Keep fingers and balls out of the gearbox on top of a serving robot, while hand levers and a scale swing out beneath the cover. Coordinates from the pan axis at deck level: x right, y back, z up.

- Gearbox plate: 83.2 mm wide, y = 4.4 to 61.1 with a curved back, z = 8 to 10.
- Tallest item: a motor 24.4 mm across at (17.7, 38.7), with tags up to z = 40.8.
- Fixing: two 2.9 mm tapping screws from below at (±32, 26). They reach z = 16.8. Rings on the plate, 6.0 mm bore and 2 mm high, surround them.
- Scale plate, up to z = 2.8, swings out through the sides behind y = 35. Levers, up to z = 6, swing out behind y = 40 and at the back. From 65.5 mm off the pan axis on, their tabs rise to z = 16.
- In front, at x = 0: a bearing boss 14 mm across, up to z = 13, on a tongue of the plate 16 mm wide, and below it a lever eye 15 mm across.
- Under the front wall the head's yoke, 59.4 mm wide and up to z = 0.8, turns by 18° each way with the scale plate. The levers sweep to x = ±15 there.
- Indoor use, hand knocks. Yearly need 10,000.

A cover with this many openings in its rim suits moulding. ABS, 2 mm thick, takes hand knocks.

The motor's tags set the height. They end at z = 40.8 and the roof's inside is at 42, so the cap is 44 mm high. It is 88 mm wide, which leaves 0.3 mm beside the gearbox plate, and its back is curved like the plate's.

The rim rises in steps. It clears 3.4 mm from y = 27 for the scale plate and 8 mm from y = 40 for the levers, where it ends level with the plate's underside. The front opening narrows upward: it is 66 mm wide at the foot for the yoke, 31 mm from z = 4.5 for the levers and the plate's tongue, and 15 mm from z = 10.2 for the bearing boss. The risers lean by 3°, so the mould's halves can shut on them without slides.

Two posts hang from the roof to z = 10, sit in the plate's rings and take the screws from below. They place the cap sideways, and no screw shows from above. A band 5 mm high stands 1 mm proud round the foot.

CAD program (build123d, mm):

```python
"""Pan cap."""

import math
from build123d import *

DRAFT, SHUT_OFF = 0.6, 3  # on walls, and on the edges of openings, where a mould's halves shut on each other
SMALL_R = 1
ROOT_R = 0.6
PILOT = {2.2: 1.85, 2.9: 2.4}  # mouths of the cored holes for tapping screws
CAP_X, CAP_FRONT, CAP_SIDE, CAP_BACK, CAP_H = 44, 2, 41, 64, 44
CAP_BAND = (1, 5)  # the band round the cap's foot: proud and high
CAP_SCREWS = [(x, 26) for x in (-32, 32)]
CAP_BOSS = 6.6
LEVER_Z = (3, 6)
PLATE_Z = (8, 10)


def tan(angle):
    return math.tan(math.radians(angle))


ALONG_X, ALONG_Y = Plane.YZ, Plane.XZ  # ALONG_Y looks toward -Y


def outline(*corners):
    """A polygon; a corner given as (x, y, r) is rounded."""
    with BuildSketch() as sketch:
        with BuildLine():
            Polyline(*[c[:2] for c in corners], close=True)
        make_face()
        for c in corners:
            if len(c) > 2 and c[2]:
                fillet(sketch.vertices().sort_by_distance((*c[:2], 0))[0], c[2])
    return sketch.face()


def both_sides(*half):
    """A polygon that is symmetric about the Y axis, from its right half."""
    return outline(*half, *[(-c[0], *c[1:]) for c in reversed(half) if c[0]])


def rect(x0, x1, y0, y1, r=0):
    return outline((x0, y0, r), (x1, y0, r), (x1, y1, r), (x0, y1, r))


def disc(d, at=(0, 0)):
    return Face(Wire.make_circle(d / 2, Plane((*at, 0))))


def prism(face, start, end, draft=DRAFT, on=Plane.XY):
    """The outline carried from level start to level end of a plane; it narrows by the draft on its way."""
    solid = extrude(face, amount=abs(end - start), dir=(0, 0, end - start), mode=Mode.PRIVATE).solid()
    if draft:
        walls = [f for f in solid.faces() if abs(f.normal_at().Z) < 0.5]
        solid = solid.draft(walls, Plane((0, 0, 0), z_dir=(0, 0, end - start)), draft)
    return solid.moved(on.location * Pos(0, 0, start))


def pad(face, start, end, draft=DRAFT, on=Plane.XY):
    add(prism(face, start, end, draft, on))


def pocket(face, start, end, draft=DRAFT, on=Plane.XY):
    add(prism(face, start, end, draft, on), mode=Mode.SUBTRACT)


def holes(places, d, start, end, draft=0, on=Plane.XY):
    add([prism(disc(d, p), start, end, draft, on) for p in places], mode=Mode.SUBTRACT)


def pilots(places, screw, mouth, end):
    holes(places, PILOT[screw], mouth, end, DRAFT)


def inside_corners(part, *levels):
    """The edges at which two faces meet in a sharp hollow corner: all, or those that lie at these heights."""
    sides = {}
    for face in part.faces():
        for edge in face.edges():
            sides.setdefault(edge, []).append((face.normal_at(edge @ 0.5), edge % 0.5))
    hollow = lambda one, other=None: other and one[0].cross(other[0]).dot(one[1]) < -0.75
    level = lambda edge: not levels or any(all(abs((edge @ t).Z - z) < 0.01 for t in (0, 0.5, 1)) for z in levels)
    return ShapeList(edge for edge, faces in sides.items() if hollow(*faces) and level(edge))


def rib(face, start, end, draft=DRAFT, root=ROOT_R):
    """A rib or boss with a rounded root."""
    with BuildPart(mode=Mode.PRIVATE) as part:
        box, below = face.bounding_box(), start - math.copysign(1, end - start)
        base = rect(box.min.X - 2 * root, box.max.X + 2 * root, box.min.Y - 2 * root, box.max.Y + 2 * root)
        pad(base, start, below, 0)
        pad(face, start, end, draft)
        fillet(inside_corners(part, start), root)
        pocket(base, start, below, 0)
    add(part.part)


def posts(places, d, start, end, draft=DRAFT):
    for place in places:
        rib(disc(d, place), start, end, draft)


def cap_outline(inset):
    x, front = CAP_X - inset, CAP_FRONT + inset
    with BuildSketch() as sketch:
        with BuildLine():
            Polyline((-x, CAP_SIDE - 0.55 * inset), (-x, front), (x, front), (x, CAP_SIDE - 0.55 * inset))
            ThreePointArc((x, CAP_SIDE - 0.55 * inset), (0, CAP_BACK - inset), (-x, CAP_SIDE - 0.55 * inset))
        make_face()
        fillet(sketch.vertices(), max(3 - inset, 1.6))
    return sketch.face()


def cap_rooms():
    """The inside of the cap, and the gaps in its rim for the levers, the scale plate, the yoke and the bearing boss."""
    wide = CAP_X + 6
    riser = lambda at, way, low, high: ((at + way * (high - low) * tan(SHUT_OFF), low), (at, high))
    steps = outline(*riser(CAP_SIDE - 13.8, -1, -1, LEVER_Z[0] + 0.4), *riser(CAP_SIDE - 0.8, -1, LEVER_Z[0] + 0.4, PLATE_Z[0]),
                    (CAP_BACK + 6, PLATE_Z[0]), (CAP_BACK + 6, -1))
    front = both_sides(*riser(32.8, 1, -1, 4.5), *riser(15.3, 1, 4.5, PLATE_Z[1] + 0.2), *riser(7.5, 1, PLATE_Z[1] + 0.2, PLATE_Z[1] + 3.3))
    return [prism(cap_outline(2), 0, CAP_H - 2), prism(steps, -wide, wide, 0, ALONG_X), prism(front, 6 - CAP_FRONT, -CAP_FRONT - 3, 0, ALONG_Y)]


with BuildPart() as part:
    pad(cap_outline(0), 0, CAP_H)
    fillet(part.faces().sort_by(Axis.Z)[-1].edges(), 1.2)
    pad(cap_outline(-CAP_BAND[0]), 0, CAP_BAND[1])
    for room in cap_rooms():
        add(room, mode=Mode.SUBTRACT)
    fillet(inside_corners(part, CAP_H - 2), SMALL_R)
    posts(CAP_SCREWS, CAP_BOSS, CAP_H - 2, PLATE_Z[1])
    pilots(CAP_SCREWS, 2.9, PLATE_Z[1], PLATE_Z[1] + 22)

result = part.part
```
